This is the body of a single-use freezer vial, 5 million a year: it holds 1.8 mL of sample with marks at 0.4, 1.0 and 1.8 mL, stands on a bench or in holes from 12.7 mm, lets an 8 mm pipette tip in, and bears -196 to +121 °C and 95 kPa inside. With heights from the bench, a screw plug reaches down to 31.3 mm, with a right-hand, single-start thread of 3.2 mm pitch, 10.7 mm over the crests and 9.6 at the root, its ridge 1.8 mm wide at the crest with 20 degree flanks; its plain 10.7 mm collar spans 38.0 to 38.9; its flange stops at 40.5 mm and must squeeze a ring 1.6 mm thick, 10.45 by 12.2 mm, to 1.3 mm on the mouth. A rack, still to be tooled, must hold the body against 0.15 N m as the plug turns.

The flange height less the squeezed ring puts the rim at 39.2 mm. At this volume the body is injection moulded in medical PP, which bears 121 °C.

The thread is a groove from 9.8 out to 10.9 mm, giving the plug 0.2 mm of play on both diameters, under an 11.0 mm mouth that clears the collar. Nothing below is wider than 9.8, so the core unscrews freely. The outside is 12.4 mm at the rim; 0.5 degrees of draft inside and out keeps the barrel wall at 1.2 mm. Behind the groove about 0.7 mm remains.

The rim is rounded on both edges into a bead, which seals with little force. The bottom is a round-tipped cone, where the last drops gather. Six fins carry the vial on the bench and hold it in the rack, at about 5 N each. The gate sits on a hub 0.6 mm above the bench. The marks are grooves 0.1 mm deep.

CAD program (CadQuery, mm):

```python
"""Tube."""

import cadquery as cq
from math import cos, degrees, radians, sin, tan

DRAFT = 0.5
EDGE_R = 0.2
LEAD_IN = 0.6  # of the plug, and of the mouth
SINK = 0.1  # how far a feature reaches into the body that carries it
TUBE_D = 12.4
TUBE_H = 39.2
BORE_D = 9.8  # the thread's minor diameter, and nothing below is wider, so that the core unscrews freely
MOUTH_D = 11.0
MOUTH_H = 1.3
RIM_R = 0.3
NECK_H = 9.0
TUBE_TURN = -91
FOOT_H = 7.2
FOOT_D = 11.7
STEP_H = 0.2
TIP_Z = 0.8
TIP_R = 5.0
CONE = 32  # half angle
WALL = 1.0
FINS = 6
FIN_TURN = 20
FIN_T = 1.0
FIN_R = 0.35
STAR_D = 11.6
TOE_R = 1.2
HEEL_D = 8.0
ARCH = 0.6
HUB_D = 2.2  # takes the hot tip's gate, ARCH above the bench
TICKS = [(9.4, 0.9), (17.8, 2.1), (28.6, 3.0)]
TICK_R = 0.25
TICK_DEPTH = 0.1
THREAD_D = 10.9
PITCH = 3.2
PLAY = 0.2  # off both diameters of the plug
FLANK = 20  # also of the mouth's lead-in
ROOT_R = 0.15
PLUG_GROOVE_W = 1.0
NECK_GROOVE_W = 2.0
GROOVE_Z = -12.2  # where the plug's helix starts, from the flange
GROOVE_TURNS = 4
CHAMFER = 30  # of the cones on which the grooves end
GASKET_T = 1.6  # free
SQUEEZE = 0.3  # 19%, which takes 14 N
TAPER = tan(radians(DRAFT))
SLOPE = tan(radians(FLANK))
RAMP = tan(radians(CHAMFER))
BASE_D = TUBE_D - 2 * (TUBE_H - FOOT_H) * TAPER
ROOT_D = BORE_D - PLAY
CAP_Z = TUBE_H + GASKET_T - SQUEEZE
END_PLAY = PLUG_GROOVE_W + NECK_GROOVE_W + (THREAD_D - ROOT_D) * SLOPE - PITCH
NECK_GROOVE_Z = CAP_Z + GROOVE_Z + PITCH * (1 / 2 + TUBE_TURN / 360) - END_PLAY / 2


def rings(body, *points):
    """The body's circular edges that pass through the points, given as (radius, z)."""
    return body.edges("%CIRCLE").filter(
        lambda edge: any(abs(edge.radius() - r) < 1e-3 and abs(edge.Center().z - z) < 1e-3 for r, z in points)
    )


def thread_groove(open_d, root_d, root_w, z):
    """A trapezoidal groove with a rounded root that starts on +X at z and climbs by PITCH a turn."""
    open_w = root_w + abs(root_d - open_d) * SLOPE
    path = cq.Wire.makeHelix(PITCH, PITCH, root_d / 2)
    section = (
        cq.Sketch()
        .polygon([
            (open_d / 2, -open_w / 2),
            (root_d / 2, -root_w / 2),
            (root_d / 2, root_w / 2),
            (open_d / 2, open_w / 2),
            (open_d / 2, -open_w / 2),
        ])
        .vertices(">X")
        .fillet(ROOT_R)
    )
    turn = cq.Workplane("XZ").placeSketch(section).sweep(path, isFrenet=True)
    groove = turn.translate((0, 0, z))
    for i in range(1, GROOVE_TURNS):
        groove = groove.union(turn.translate((0, 0, z + i * PITCH)))
    return groove


def bottom_points(radius, tip_r):
    """The tip, the point where its ball meets the cone, and the point where the cone reaches radius."""
    centre = TIP_Z + TIP_R
    r, z = tip_r * cos(radians(CONE)), centre - tip_r * sin(radians(CONE))
    return (0, centre - tip_r), (r, z), (radius, z + (radius - r) / tan(radians(CONE)))


# Fin: round-edged, arched toward the hub
toe, heel = (STAR_D / 2, 0), (HEEL_D / 2, 0)
low_t, high_t = FIN_T - 4 * FOOT_H * TAPER, FIN_T + 2 * FOOT_H * TAPER
wedge = (
    cq.Workplane("YZ")
    .polyline([
        (-low_t / 2, -FOOT_H),
        (low_t / 2, -FOOT_H),
        (high_t / 2, 2 * FOOT_H),
        (-high_t / 2, 2 * FOOT_H),
    ])
    .close()
    .extrude(STAR_D)
)
fin = (
    cq.Workplane("XZ")
    .polyline([(HUB_D / 4, ARCH + SINK), heel, toe, (STAR_D / 2, FOOT_H), (HUB_D / 4, FOOT_H)])
    .close()
    .extrude(FIN_T, both=True)
    .edges("|Y and <Z")
    .fillet(TOE_R)
    .intersect(wedge)
)
fin = (
    fin.edges()
    .filter(lambda edge: abs(edge.Center().y) > FIN_R)
    .filter(lambda edge: edge.Center().x > HUB_D / 2 and edge.Center().z < FOOT_H - 1)
    .fillet(FIN_R)
)

neck_z, step_z = TUBE_H - NECK_H, TUBE_H - MOUTH_H

# Thread groove: open into the mouth, and fading into the bore below the plug's tip
groove_ends = (
    cq.Workplane("XZ")
    .polyline([(0, neck_z - BORE_D / 2 / RAMP), (BORE_D, neck_z + BORE_D / 2 / RAMP), (0, TUBE_H + BORE_D)])
    .close()
    .revolve()
)
groove = thread_groove(BORE_D - 2 * SINK, THREAD_D, NECK_GROOVE_W, NECK_GROOVE_Z).intersect(groove_ends)

tip, ball, cone = bottom_points(FOOT_D / 2, TIP_R)
rim = (TUBE_D / 2, TUBE_H)
tube = (
    cq.Workplane("XZ")
    .moveTo(*tip)
    .radiusArc(ball, -TIP_R)
    .lineTo(*cone)
    .lineTo(FOOT_D / 2 + WALL * TAPER, FOOT_H - STEP_H)
    .lineTo(BASE_D / 2, FOOT_H)
    .lineTo(*rim)
    .lineTo(0, TUBE_H)
    .close()
    .revolve()
)
tube = rings(tube, rim).fillet(RIM_R)
for i in range(FINS):
    tube = tube.union(fin.rotate((0, 0, 0), (0, 0, 1), FIN_TURN + i * 360 / FINS))
tube = tube.union(cq.Workplane("XY", origin=(0, 0, ARCH)).circle(HUB_D / 2).extrude(WALL))

# Bore: bottom, drafted barrel, neck, and the mouth, whose lead-in leaves the rim as a round sealing bead
tip, ball, cone = bottom_points(BORE_D / 2 - (neck_z - TIP_Z - TIP_R) * TAPER, TIP_R - WALL)
flare = [(MOUTH_D / 2 + MOUTH_H * TAPER, TUBE_H - LEAD_IN), (MOUTH_D / 2 + LEAD_IN * SLOPE, TUBE_H)]
bore = (
    cq.Workplane("XZ")
    .moveTo(*tip)
    .radiusArc(ball, WALL - TIP_R)
    .lineTo(*cone)
    .lineTo(BORE_D / 2, neck_z - STEP_H)
    .lineTo(BORE_D / 2, step_z - (MOUTH_D - BORE_D) / 2 * RAMP)
    .lineTo(MOUTH_D / 2, step_z)
    .lineTo(*flare[0])
    .lineTo(*flare[1])
    .lineTo(*rim)
    .lineTo(0, TUBE_H + WALL)
    .close()
    .revolve()
)
bore = rings(bore, cone).fillet(2 * WALL)
bore = rings(bore, *flare).fillet(EDGE_R)
tube = tube.cut(bore).cut(groove)

# Ticks: shallow round grooves, formed by a slide
for z, length in TICKS:
    r = TUBE_D / 2 - (TUBE_H - z) * TAPER
    tick = (
        cq.Workplane("XZ")
        .moveTo(r + TICK_R - TICK_DEPTH, z)
        .circle(TICK_R)
        .revolve(degrees(length / r), (0, 0, 0), (0, 1, 0))
    )
    tube = tube.cut(tick)

result = tube
```
